Each spray nozzle of a die sprayer needs an outlet that a fitter can aim 25° any way and then lock. It sits on the sharp rim of an 8.5 mm mixing chamber, 4.8 mm deep, in an aluminium body, and is clamped by a nut with an internal cone of 35° to the axis, made to hold a 12 mm sphere; the cone narrows to 9.4 mm, then opens to 14 mm at the nut's outer face, 8.3 mm in front of the sphere's centre. Air at up to 5 bar, through a 2 mm jet, and water-based agent mix behind it, and 3,600 go out a year.

I make ball and spout in one piece, so there is no joint to leak or turn. Free-cutting brass C360 resists the wet agent and suits 3,600 a year from bar: the spout is turned first, then the collet holds it for the ball. The bore is 2.5 mm, wider than the 2 mm air jet, so the jet, more than the outlet, sets the air flow. With a 4.5 mm outside the spout keeps a 1 mm wall, and at 25° it clears both the nut's 9.4 mm throat and its 14 mm mouth. It ends 19 mm from the ball's centre, 10.7 mm in front of the nut, where fingers can aim it. The heel is faced flat 5.75 mm behind the centre. At full tilt its rim is still 3.5° inside the seat, so the sealing line stays on the sphere.

The part in CadQuery (millimetres):

```python
"""Nozzle ball."""

from math import sqrt
import cadquery as cq

BALL_D = 12
BALL_HEEL = 5.75
SPOUT_D, SPOUT_END, SPOUT_BORE = 4.5, 19, 2.5


def ball_section():
    r, heel = BALL_D / 2, -BALL_HEEL
    neck = (SPOUT_D / 2, sqrt(r * r - SPOUT_D**2 / 4))
    rim = (sqrt(r * r - heel * heel), heel)
    return (
        cq.Workplane("XZ")
        .moveTo(*rim)
        .threePointArc((r, 0), neck)
        .lineTo(SPOUT_D / 2, SPOUT_END - 2)
        .lineTo(SPOUT_D / 2 - 0.5, SPOUT_END)
        .lineTo(SPOUT_BORE / 2, SPOUT_END)
        .lineTo(SPOUT_BORE / 2, heel)
        .close()
    )


result = ball_section().revolve(360, (0, 0, 0), (0, 1, 0))
```
